A ball nut runs 300 mm along a tube at up to 26 mm/s and must not turn. Design the sliding piece between nut and tube. It holds back 8.3 N m at peak, half that for hours, and takes no thrust.

Datum: the nut's rear face, forward positive. The nut is 32 mm round up to 16.5, then has two flats 28 mm apart, their long edges rounded to 3.5 mm, up to 46.5, where a washer 38.5 mm across closes it off. The nut's rear face strikes an end stop.

The tube is an aluminium extrusion with a 44 mm bore, ±0.3. Two ribs, 8 mm wide with 0.6 mm corners, lie opposite each other over the flats; their tips are 20 mm from the axis. The guide also steadies the rod at full stroke. Expect grease and up to 70 °C. Yearly need: 2,000.

Acetal slides on the aluminium ribs without scoring them. The guide is turned from tube, then its flats and two slots are milled.

It is 44.8 mm long, nearly the nut's full length, for rib area and steadiness. It starts 1.5 mm in front of the nut's rear face, so the nut alone hits the end stop. It floats 0.2 mm each way lengthwise, so no thrust reaches it.

Each rib takes 8.3 / (2 × 0.021) = 198 N. Between the rib's rounded corner and the guide's edge, about 0.7 mm of flank bears over 43 mm, which gives 6.6 MPa at peak.

The outside is 43.4 mm. From 20 to 70 °C it grows about 0.2 mm more than the tube. With a bore 0.3 mm small, 0.1 mm of the 0.6 mm play is left. The slots are 8.3 mm wide, over the flats where the wall is thickest.

The model, in OpenSCAD:

```openscad
// Nut guide. z = 0 is its own rear end, 1.5 mm in front of the nut's rear face; z points forward.

$fn = 192;
eps = 0.01;

LEAD_IN = 0.5;  // chamfer at the mouth of a bore that takes a fit

// two ribs stop the nut turning
TUBE_BORE = 44;
RIB_W = 8;
RIB_TIP = 20;

NUT_D = 32;
NUT_L = 46.5;
NUT_AF = 28;

// the guide floats on the nut's flats and takes no thrust
NUT_FLAT_L = 30;
GUIDE_FLOAT = 0.2;
GUIDE_SHORT = 1.5;

// the guide stays free in the tube's bore as extruded, also when it is hot
GUIDE_PLAY = 0.6;
RIB_PLAY = 0.3;
GUIDE_FIT = 0.05;

GUIDE_L = NUT_L - GUIDE_SHORT - GUIDE_FLOAT;
GUIDE_STEP = NUT_L - NUT_FLAT_L - GUIDE_SHORT + GUIDE_FLOAT;
GUIDE_OUT_R = (TUBE_BORE - GUIDE_PLAY) / 2;
GUIDE_IN_R = (NUT_D + GUIDE_FIT) / 2;
GUIDE_CHAMFER = 0.8;
GUIDE_SLOT_W = RIB_W + RIB_PLAY;
GUIDE_SLOT_FLOOR = RIB_TIP - RIB_PLAY;
GUIDE_CORNER_R = 3.5;

// A round with flats facing +y and -y.
module two_flats(d, across, corner_r) {
    offset(r = corner_r)
        offset(delta = -corner_r)
            intersection() {
                circle(d = d);
                square([d + 2, across], center = true);
            }
}

module guide_seat() {
    two_flats(NUT_D + GUIDE_FIT, NUT_AF + GUIDE_FIT, GUIDE_CORNER_R);
}

// The round piece, with its rear bore up to the step.
module guide_body() {
    rotate_extrude()
        polygon([
            [GUIDE_OUT_R - GUIDE_CHAMFER, 0],
            [GUIDE_OUT_R, GUIDE_CHAMFER],
            [GUIDE_OUT_R, GUIDE_L - GUIDE_CHAMFER],
            [GUIDE_OUT_R - GUIDE_CHAMFER, GUIDE_L],
            [0, GUIDE_L],
            [0, GUIDE_STEP],
            [GUIDE_IN_R, GUIDE_STEP],
            [GUIDE_IN_R, LEAD_IN],
            [GUIDE_IN_R + LEAD_IN, 0]
        ]);
}

module guide() {
    difference() {
        guide_body();

        translate([0, 0, GUIDE_STEP - eps])
            linear_extrude(GUIDE_L - GUIDE_STEP + 2 * eps)
                guide_seat();

        for (side = [-1, 1])
            translate([0, side * (GUIDE_SLOT_FLOOR + 3), GUIDE_L / 2])
                cube([GUIDE_SLOT_W, 6, GUIDE_L + 2 * eps], center = true);
    }
}

guide();
```
